- Hides a robot's metal shoulder bracket and fills the gap to the torso. It carries no arm load, but takes knocks when the robot falls sideways.
- Datum: the shoulder's roll axis z; x points to the body.
- Bracket: a U, 21 wide, with outer faces at z = ±21.0 and x = 20.0. It slides in toward the body after the cover is on.
- Each bracket cheek gets four pan-head M2 screws on a 14 mm circle, heads 4 across and 1.6 high, driven from outside.
- Servo disc: face at x = 30, 20 across, with four M2 threads on a 14 mm circle, at 45° to y and z. Two opposite ones hold posts, 4 across flats, which carry the bracket. The other two are free.
- Torso: its side is at x = 24.5, with a round hole of 27.2 about x. Its two shells close round the hub last, when the plug is already through.
- A plug of 4.5 x 7.8 must pass from arm to torso beside the bracket.
- Arm: turns through 170° about z inside the bracket. Its housing is 31 across and reaches z = ±16.5; between 21 and 42 from the axis it widens to z = ±25.
- 24,000 a year, one shape for both sides.

Because the posts carry the arm, this can be a plastic cover with two screws of its own. PC-ABS takes the knocks of a fall better than plain ABS.

A hub, 26.4 mm across, passes through the torso's hole with 0.4 mm of play all round. Its 2 mm floor lies on the servo disc, and a 1 mm rim centres it there. Two 5 mm holes clear the posts and two of 2.4 take the cover's screws. A slot on each side of the hub leaves 5.2 x 8.6 mm beside the bracket for the plug.

The web behind the bracket starts at x = 20.2, 0.2 mm clear of the bracket's base, which the posts hold at x = 20.0. Without that play, a hub moulded 0.1 mm too long would lift the bracket off its posts and carry the arm. The web is 3.2 mm thick.

The cheeks run from z = 21.1 to 25, so the screw heads on the bracket sink more than 2 mm below the surface. Holes of 4.3 mm let them through, and they clamp metal only.

The part is injection moulded. One core forms the bracket's room, widening toward its open end, and two slides form the cheeks. It is symmetrical enough to serve left and right.

The part in OpenSCAD (millimetres):

```openscad
// Shoulder cover. z is the shoulder's roll axis and x points to the body; the hub reaches into the torso to the servo disc (horn), round the posts (standoffs) that carry the bracket (fork).

$fn = 128;

WALL = 2;
CORE_DRAFT = 0.6;
PLAY = 0.1;
M2_HOLE = 2.4;
M2_HEAD_HOLE = 4.3;
HORN_D = 20;
HORN_PCD = 14;
HORN_FACE = 19.5;
HORN_HOLES = [0, 90, 180, 270];  // angles on the pitch circle
SLANTED_HOLES = [45, 135, 225, 315];
SHEET = 1.52;
FORK_W = 21;
REACH = 18.5;
STANDOFF_ROOM = 5;
FORK_OUT = HORN_FACE + SHEET;
FORK_BASE = REACH + SHEET;
CHEEK_IN = FORK_OUT + PLAY;
CHEEK_OUT = 25;
SHOULDER_X = 84;
SHOULDER_HORN = 54;
SHOULDER_R = 19.5;
SHOULDER_W = 35;
SHOULDER_WEB = 3.2;
HUB_D = 26.4;
HUB_LEAD = 12;
BASE_PLAY = 0.2;  // between the fork's base and the web, so that the standoffs alone carry the fork
HUB_THROAT = [5.2, 8.6];  // clear beside the fork's base, for a plug of 4.5 x 7.8

back = FORK_BASE + BASE_PLAY + SHOULDER_WEB;
horn = SHOULDER_X - SHOULDER_HORN;
neck = SHOULDER_W / 2;
// x, y and radius of each circle; a negative radius makes a hollow corner
cheek = [
    [0, 0, SHOULDER_R],
    [14.5, -neck - 4, -4],
    [back - 3.6, 3.6 - neck, 3.6],
    [back - 3.6, neck - 3.6, 3.6],
    [14.5, neck + 4, -4]
];

function full_turn(a) = a - 360 * floor(a / 360);

// Direction of the normal to the line that joins circles a and b.
function normal_angle(a, b) =
    atan2(b[1] - a[1], b[0] - a[0])
    - acos((a[2] - b[2]) / norm([b[0] - a[0], b[1] - a[1]]));

// The band drawn anticlockwise round a row of circles, moved in by inset.
function outline(circles, inset = 0, z = 0) =
    let (n = len(circles),
         normals = [for (k = [0:n - 1]) normal_angle(circles[k], circles[(k + 1) % n])])
    [for (k = [0:n - 1])
        let (c = circles[k],
             r = c[2] - inset,
             start = normals[(k + n - 1) % n],
             end = normals[k],
             sweep = c[2] > 0 ? full_turn(end - start) : -full_turn(start - end),
             steps = ceil(abs(sweep) * $fn / 360))
        for (i = [0:steps])
            let (t = start + sweep * i / steps)
            [c[0] + r * cos(t), c[1] + r * sin(t), z]];

// A block drafted both ways from z = 0, with its edges at top and bottom rounded.
module slab(circles, height, draft, edge) {
    middle = (height - edge) * tan(draft) + edge / cos(draft);
    steps = ceil($fn / 4);
    upper = [for (i = [0:steps])
        let (t = draft + (90 - draft) * i / steps)
        [middle - edge * cos(t), height - edge + edge * sin(t)]];
    profile = concat(
        [for (i = [steps:-1:0]) [upper[i][0], -upper[i][1]]],
        [[0, 0]],
        upper);
    rings = [for (p = profile) outline(circles, p[0], p[1])];
    n = len(rings[0]);
    last = len(rings) - 1;
    polyhedron(
        points = [for (ring = rings) each ring],
        faces = concat(
            [[for (j = [0:n - 1]) j]],
            [[for (j = [n - 1:-1:0]) last * n + j]],
            [for (i = [0:last - 1], j = [0:n - 1])
                [i * n + j, (i + 1) * n + j, (i + 1) * n + (j + 1) % n]],
            [for (i = [0:last - 1], j = [0:n - 1])
                [i * n + j, (i + 1) * n + (j + 1) % n, i * n + (j + 1) % n]]),
        convexity = 6);
}

// A round post or core pin, d across at its tip.
module post(root, tip, d, draft = CORE_DRAFT) {
    h = abs(tip - root);
    translate([0, 0, root])
        mirror([0, 0, tip < root ? 1 : 0])
            cylinder(h = h, r1 = d / 2 + h * tan(draft), r2 = d / 2);
}

// A drafted block on z, size across at its tip.
module rib(size, root, tip, draft = CORE_DRAFT) {
    more = 2 * (tip - root) * tan(draft);
    foot = [size[0] + more, size[1] + more];
    translate([0, 0, root])
        linear_extrude(height = tip - root, scale = [size[0] / foot[0], size[1] / foot[1]])
            square(foot, center = true);
}

module on_pitch_circle(angle) {
    rotate(angle) translate([HORN_PCD / 2, 0, 0]) rotate(-angle) children();
}

// Turns z to the hub's axis, along x.
module along_hub() {
    rotate([90, 0, 90]) children();
}

module both_cheeks() {
    children();
    mirror([0, 0, 1]) children();
}

// A cheek's middle hole. Four holes pass the heads of the screws, which bear on the fork itself.
module cheek_holes() {
    for (a = HORN_HOLES)
        on_pitch_circle(a) post(CHEEK_OUT + 2, CHEEK_IN - 0.5, M2_HEAD_HOLE);
    post(CHEEK_OUT + 2, CHEEK_IN - 0.5, 4 - 2 * PLAY);
}

// The room of a fork in a cover, opening toward the cheeks' tips.
module fork_room() {
    tip = -40;
    lean = (FORK_BASE - tip) * tan(0.55);
    rotate([90, 0, 0])
        linear_extrude(height = 80, center = true)
            hull()
                for (s = [-1, 1]) {
                    translate([FORK_BASE + BASE_PLAY - SHEET, s * (CHEEK_IN - SHEET)]) circle(SHEET);
                    translate([tip, s * (CHEEK_IN + lean - 1)]) circle(1);
                }
}

// The arm's lead and its plug pass along the hub, beside the horn and the fork's base.
module hub_slots() {
    inner = HUB_LEAD - 2.4;
    outer = FORK_W / 2 + HUB_THROAT[0];
    for (s = [1, -1])
        translate([s * (inner + outer) / 2, 0, 0])
            rib([outer - inner, HUB_THROAT[1]], FORK_BASE - 1, horn + 2);
}

module cheeks() {
    difference() {
        union() {
            slab(cheek, CHEEK_OUT, draft = CORE_DRAFT, edge = 3);
            both_cheeks()
                rotate_extrude()
                    polygon([
                        [0, CHEEK_OUT - 1],
                        [15, CHEEK_OUT - 1],
                        [14, CHEEK_OUT + 0.3],
                        [0, CHEEK_OUT + 0.5]
                    ]);
        }
        both_cheeks() cheek_holes();
        fork_room();
    }
}

difference() {
    union() {
        cheeks();
        along_hub() post(back - 1, horn + 1, HUB_D - 0.2);
    }
    along_hub() {
        post(FORK_BASE - 1, horn - WALL, HUB_D - 4.2);
        post(horn + 2, horn, HORN_D + 2 * PLAY);
        for (i = [0:3])
            on_pitch_circle(SLANTED_HOLES[i])
                post(horn - 3, horn + 1, i % 2 == 0 ? STANDOFF_ROOM : M2_HOLE, draft = 0);
        hub_slots();
    }
}
```
